A small indoor robot carries its battery in a bay that opens through the belly, 14 mm above the floor, and this part closes the bay. With the recess's centre as datum, the recess is 94.4 by 60.4 mm with 12.2 mm corners and 3 mm deep, and the bay's opening in its floor is 87.7 by 38.7. The belly has two bosses with 2 mm pilot holes, 7.6 deep, at 25.5 mm either side of the centre across the short way. The pack spans from 43 mm on one side of the centre to 25 on the other; with the foam above it, it presses outward with about 10 N. Owners open it with a screwdriver every year or two, and rugs brush past it. We need 10,000 a year.

The door has to hold 10 N with screws only at mid-length, so each end hangs free like a short cantilever. I make it a plain ABS plate, injection moulded in a straight pull, 3 mm thick to fill the recess. The longer side carries about 6.3 N over 43 mm, and its end sags by 6.3 × 43³ / (8 × 2200 × 135) = 0.2 mm, so no ribs are needed.

It measures 93.9 by 59.9 outside and 0.1 more inside, for draft. That leaves 0.2 to 0.3 mm round the edge. The inner edge is rounded by 0.5 to clear the recess's corner.

The 2.6 mm screws sit in wells 1.6 deep, with 1.4 mm of plate under their heads. The 2.1 mm heads therefore stand 0.5 mm proud, which I accept to keep that thickness.

The part in FreeCAD (millimetres):

```python
"""Battery door."""

import math
import FreeCAD as App
import Part
from FreeCAD import Vector

WALL = 2
DRAFT = 1
ROOT_R = WALL / 4
LARGE = dict(d=2.6, length=8, head=4.9, high=2.1, pilot=2, clear=2.9, boss=5.4)
WELL_BORE = 5.6
DOOR, DOOR_R, DOOR_T, DOOR_SCREWS = (94, 60), 12, 3, [(0, -25.5), (0, 25.5)]


def tan(angle):
    return math.tan(math.radians(angle))


def post(places, d, tip, root, draft=DRAFT):
    """Round bosses or cored holes, d across at the height tip, that widen toward the height root."""
    wide = d / 2 + abs(root - tip) * tan(draft)
    posts = []
    for x, y in places:
        base = Vector(x, y, min(tip, root))
        if not draft:
            posts.append(Part.makeCylinder(d / 2, abs(root - tip), base))
        else:
            low, high = (d / 2, wide) if tip < root else (wide, d / 2)
            posts.append(Part.makeCone(low, high, abs(root - tip), base))
    return posts


def rounded_rectangle(length, width, r, z):
    """Outline centred on the Z axis at the height z."""
    x, y = length / 2 - r, width / 2 - r
    corners = [(x, y, 0), (-x, y, 90), (-x, -y, 180), (x, -y, 270)]
    arcs = [Part.makeCircle(r, Vector(cx, cy, z), Vector(0, 0, 1), a, a + 90) for cx, cy, a in corners]
    lines = [
        Part.makeLine(Vector(x, y + r, z), Vector(-x, y + r, z)),
        Part.makeLine(Vector(-x - r, y, z), Vector(-x - r, -y, z)),
        Part.makeLine(Vector(-x, -y - r, z), Vector(x, -y - r, z)),
        Part.makeLine(Vector(x + r, -y, z), Vector(x + r, y, z)),
    ]
    return Part.Wire([edge for pair in zip(arcs, lines) for edge in pair])


def pad(size, tip, root, r, draft=DRAFT):
    """A rounded pad of that size at the height tip, that widens toward the height root."""
    more = abs(root - tip) * tan(draft)
    small = rounded_rectangle(size[0], size[1], r, tip)
    large = rounded_rectangle(size[0] + 2 * more, size[1] + 2 * more, r + more, root)
    return Part.makeLoft([small, large], True, True)


door = pad((DOOR[0] - 0.1, DOOR[1] - 0.1), 0, DOOR_T, DOOR_R)
door = door.makeFillet(ROOT_R, [e for e in door.Edges if e.CenterOfMass.z > DOOR_T - 0.01])
for hole in post(DOOR_SCREWS, WELL_BORE, DOOR_T - 1.4, 0):
    door = door.cut(hole)
for hole in post(DOOR_SCREWS, LARGE["clear"], 0, DOOR_T, 0):
    door = door.cut(hole)

result = door
Part.show(result)
```
